At the top of a pole-mounted fuse, one bracket joins the porcelain, the conductor's terminal and the upper contact springs. Heights are from the top face of its forward arm; distances forward are from the porcelain's axis.

- The porcelain is 65 mm in diameter and ends 36 above the datum.
- Two M8 legs, 36.4 to each side at height 24, draw the part against it with 1.5 kN each.
- An M8 terminal stud at height 60 carries a lug and a pull of 250 N backwards.
- Contact springs 35 wide lie on the arm, held by an M8 bolt 60 forward. They are supported to 76 forward and are pushed up with 42 N at 149.
- One of the springs continues up the front face to the stud.
- Rain and sun; 30,000 a year.

One L-shaped pressing does all three jobs: an upright 35 mm wide with a wing on each side, and an arm bent forward. S355, zinc-coated, from a progressive die.

The wings set the gauge. Each leg pulls 1.5 kN, 18.9 mm outside the upright's edge, where the wing is 28 mm high. At 5 mm thick that is about 240 MPa; at 4 mm it would be 375, past yield. The wings taper by 9 degrees a side towards the nuts, since the bending falls off there.

The arm has it easy: 42 N at a lever of 89 mm is about 35 MPa across its bolt hole. Its bend has a 7.5 mm inside radius, one and a half thicknesses, which this steel takes. All holes are 9 mm for M8, and the arm's front corners are rounded.

CAD program (CadQuery, mm):

```python
"""Upper plate."""

from math import cos, radians, sin, tan
import cadquery as cq

seat_d = 65
seat_r = seat_d / 2
bow_t = 4.8
sleeve_t = 1.5
leg_y = seat_r + sleeve_t + bow_t / 2
plate_t, plate_r, wing_w, wing_taper, pad_w = 5, 7.5, 22, 9, 35  # a heavy gauge, since the wings bear the U-bolt's nuts
m8_hole = 9
arm_l = 76
arm_bolt_x = 60
upper_u_z = 24
upper_stud_z = 60


def strip(t, r, x, top, end):
    """The section of a strip t thick, bent to the inside radius r between its upright and its arm."""
    return (
        cq.Workplane("XZ")
        .moveTo(x, top)
        .lineTo(x, r)
        .tangentArcPoint((x + t + r, -t), relative=False)
        .lineTo(end, -t)
        .lineTo(end, 0)
        .lineTo(x + t + r, 0)
        .tangentArcPoint((x + t, r), relative=False)
        .lineTo(x + t, top)
        .close()
    )


def plate_face(body, u_z, stud_z):
    """An end plate's body with the tapered wings for its U-bolt and the pad of its terminal."""
    wing_r = wing_w / 2
    tip = leg_y + wing_r / sin(radians(wing_taper))
    root = tip * tan(radians(wing_taper))
    y, dz = leg_y + wing_r * sin(radians(wing_taper)), wing_r * cos(radians(wing_taper))
    pad = (
        cq.Workplane("YZ")
        .center(0, (u_z + stud_z) / 2)
        .slot2D(stud_z - u_z + pad_w, pad_w, 90)
        .extrude(arm_l)
    )
    wings = (
        cq.Workplane("YZ")
        .moveTo(0, u_z + root)
        .lineTo(y, u_z + dz)
        .threePointArc((leg_y + wing_r, u_z), (y, u_z - dz))
        .lineTo(0, u_z - root)
        .lineTo(-y, u_z - dz)
        .threePointArc((-leg_y - wing_r, u_z), (-y, u_z + dz))
        .close()
        .extrude(arm_l)
    )
    holes = (
        cq.Workplane("YZ")
        .pushPoints([(-leg_y, u_z), (leg_y, u_z), (0, stud_z)])
        .circle(m8_hole / 2)
        .extrude(arm_l)
    )
    return (
        body.union(pad)
        .union(wings)
        .edges("|X")
        .edges(cq.selectors.BoxSelector((0, -leg_y, u_z - root), (arm_l, leg_y, u_z + root)))
        .fillet(plate_t / 2)
        .cut(holes)
    )


body = cq.Workplane("YZ").rect(pad_w, 2 * upper_u_z).extrude(arm_l)
part = (
    strip(plate_t, plate_r, seat_r, upper_stud_z + pad_w, arm_l)
    .extrude(leg_y + wing_w, both=True)
    .intersect(plate_face(body, upper_u_z, upper_stud_z))
    .edges("|Z and >X")
    .fillet(plate_t)
)
arm_hole = cq.Workplane("XY").center(arm_bolt_x, 0).circle(m8_hole / 2).extrude(2 * plate_t, both=True)

result = part.cut(arm_hole)
```
